The upper back of a humanoid robot needs a cover that also carries its emergency controls. The datum is the floor under the robot's centre, x across, y rearward, z up.

- Frame panel: outer face at y = 52, with an M4 thread at x = 0, z = 1,121.
- Lower cover: ends at z = 1,000.
- Collar piece above: joins at z = 1,186, 276 mm wide there and 107 mm deep from the centre. It has screws of its own.
- Shoulder covers: keep inside x = ±147 at the foot, widening to ±180 at the top.
- Electronics stand out to y = 75 below z = 1,110.
- Controls for 22 mm holes, 45 mm deep behind their seat, all at z = 1,155. Their thread ends 14 mm behind the seat and their ring nut is 6 mm thick, so they clamp up to 8 mm. Places: stop at x = 0, brake release at −76, selector at 76. The release's face stands 3 mm proud, and a flat hand must not press it.
- Push: 100 N.
- 5 a year.

At five a year, a curved shell with bosses and flats on both faces is cheapest printed, in PA12, and then painted. The wall is 3 mm.

The controls need flat seats on a curved back. Three round lands, 36 mm across and 8 mm thick, stand at y = 107.5. Their thickness spreads the push of a hand, and the bodies behind them end at y = 62.5, clear of the panel. The holes are 22.5 mm.

Round the brake release a collar rises 7 mm. The button's face lies 4 mm below its rim, so a palm bridges it and only a finger reaches in through the 30 mm bore.

One deep boss takes the M4 screw, whose head bears on a 4 mm floor near the panel. The top edge is cut flat for gluing to the collar piece. The lower corners are notched.

CAD program (CadQuery, mm):

```python
"""Upper back cover, with a flat land for each button and a guard round the brake release.
It shares its shell with the chest's front cover, and is drawn facing -y as that one does, with the release at x = 76.
Half a turn about z brings it to its place on the robot, with the release at x = -76."""

import math
import cadquery as cq

WALL = 3
BREAST = [(1000.5, 96, 100, 5), (1016, 96, 100, 5), (1097, 121, 104, 5), (1165, 137, 107, 5), (1187, 138, 107, 5), (1203, 127, 103, 4.5), (1222, 101, 91, 3.4), (1240, 82, 79, 2.4), (1249, 78, 76, 2.2)]
BUTTON_HOLE = 22.5
STOP_Z, RELEASE_X = 1155, 76  # on the upper back: the stop button, between the brake release and the selector of its axis
BUTTON_LAND = (36, 107.5, 8)  # the flat that each of these sits in: diameter, reach to the rear, thickness
GUARD = (30, 7)  # the collar round the brake release stands 4 above its face, so that a flat hand cannot press it: bore, height
BREAST_SPLIT, BREAST_NOTCH = 1186, (86, 22)  # the notches in its lower corners: from this x, this high
BREAST_SCREW = (0, 1121)  # x, z
CLEAR = 4.5
COUNTERBORE = 8
SIDE_Y = 48
PANEL_T = 4


def eased(rows, count):
    """Rows at even steps, on curves that pass through the given ones and never overshoot them."""
    steps = [math.hypot(b[0] - a[0], max(abs(b[1] - a[1]), abs(b[2] - a[2]))) for a, b in zip(rows, rows[1:])]
    rates = [[(v - u) / h for u, v in zip(a, b)] for a, b, h in zip(rows, rows[1:], steps)]
    slopes = [rates[0], *([2 * p * q / (p + q) if p * q > 0 else 0 for p, q in zip(a, b)] for a, b in zip(rates, rates[1:])), rates[-1]]
    out = []
    for i in range(count):
        s, k = i * sum(steps) / (count - 1), 0
        while k < len(steps) - 1 and s > steps[k]:
            s, k = s - steps[k], k + 1
        t, h = s / steps[k], steps[k]
        out.append([(1 + 2 * t) * (1 - t) ** 2 * a + t * (1 - t) ** 2 * h * p + t * t * (3 - 2 * t) * b + t * t * (t - 1) * h * q
                    for a, b, p, q in zip(rows[k], rows[k + 1], slopes[k], slopes[k + 1])])
    return out


def unit_oval(angle, fullness):
    c, s = math.cos(angle), math.sin(angle)
    r = (abs(c) ** fullness + abs(s) ** fullness) ** (-1 / fullness)
    return r * c, r * s


def rings_of(rows, count, points, start=90):
    """Closed rings of points through the rows."""
    rings = []
    for z, a, b, fullness in eased(rows, count):
        ring = []
        for i in range(points):
            u, v = unit_oval(math.radians(start + 360 * i / points), fullness)
            ring.append(cq.Vector(a * u, b * v, z))
        rings.append(ring)
    return rings


def inset(rings, wall):
    """The rings moved inward in their planes, so that the wall is even square to the surface."""
    out = []
    for k, ring in enumerate(rings):
        below, above, moved = rings[max(k - 1, 0)], rings[min(k + 1, len(rings) - 1)], []
        for i, point in enumerate(ring):
            along = (ring[(i + 1) % len(ring)] - ring[i - 1]).normalized()
            outward, rise = cq.Vector(along.y, -along.x, 0), above[i] - below[i]
            moved.append(point - outward * (wall * math.hypot(1, rise.dot(outward) / rise.z)))
        out.append(moved)
    return out


def lofted(rings):
    return cq.Solid.makeLoft([
        cq.Wire.assembleEdges([cq.Edge.makeSpline(ring, periodic=True, parameters=list(range(len(ring) + 1)))])
        for ring in rings
    ])


def tube(rows, wall=0, count=18, points=40):
    """A body with open ends; with a wall, what lies that far inside it."""
    return cq.Workplane(obj=lofted(inset(rings_of(rows, count, points), wall)))


def make_breast():
    """The upper chest is printed in two, and glued along the edge where it turns toward the neck"""
    face = SIDE_Y + PANEL_T
    keep = cq.Workplane("XZ", origin=(0, -face - 0.5, BREAST_SPLIT - 100)).rect(400, 200).extrude(100)
    cover = tube(BREAST).intersect(keep).cut(tube(BREAST, WALL))

    # The screw boss runs from the panel out to the skin; the screw sits deep in it
    length, d, floor = 70, 10.5, 4
    x, z = BREAST_SCREW
    place = cq.Workplane("XZ", origin=(x, -face, z))
    boss = place.circle(d / 2).extrude(length).intersect(tube(BREAST, WALL / 2))
    cover = (
        cover.union(boss)
        .cut(place.workplane(offset=floor).circle((COUNTERBORE - 0.3) / 2).extrude(length - floor))
        .cut(place.circle(CLEAR / 2).extrude(floor))
    )

    x, high = BREAST_NOTCH
    notches = (
        cq.Workplane("XZ")
        .pushPoints([(s * (x + 25), BREAST[0][0] + high / 2 - 1) for s in (-1, 1)])
        .slot2D(50, high + 2)
        .extrude(120)
    )
    return cover.cut(notches)


d, reach, thickness = BUTTON_LAND
buttons = [(x, STOP_Z) for x in (0, RELEASE_X, -RELEASE_X)]  # stop button, brake release and axis selector
rear = cq.Workplane("XZ", origin=(0, -reach, 0))

lands = rear.pushPoints(buttons).circle(d / 2).extrude(-thickness)
guard = rear.center(RELEASE_X, STOP_Z).circle(d / 2).circle(GUARD[0] / 2).extrude(GUARD[1])
holes = rear.pushPoints(buttons).circle(BUTTON_HOLE / 2).extrude(-thickness)

result = make_breast().union(lands).union(guard).cut(holes)
```
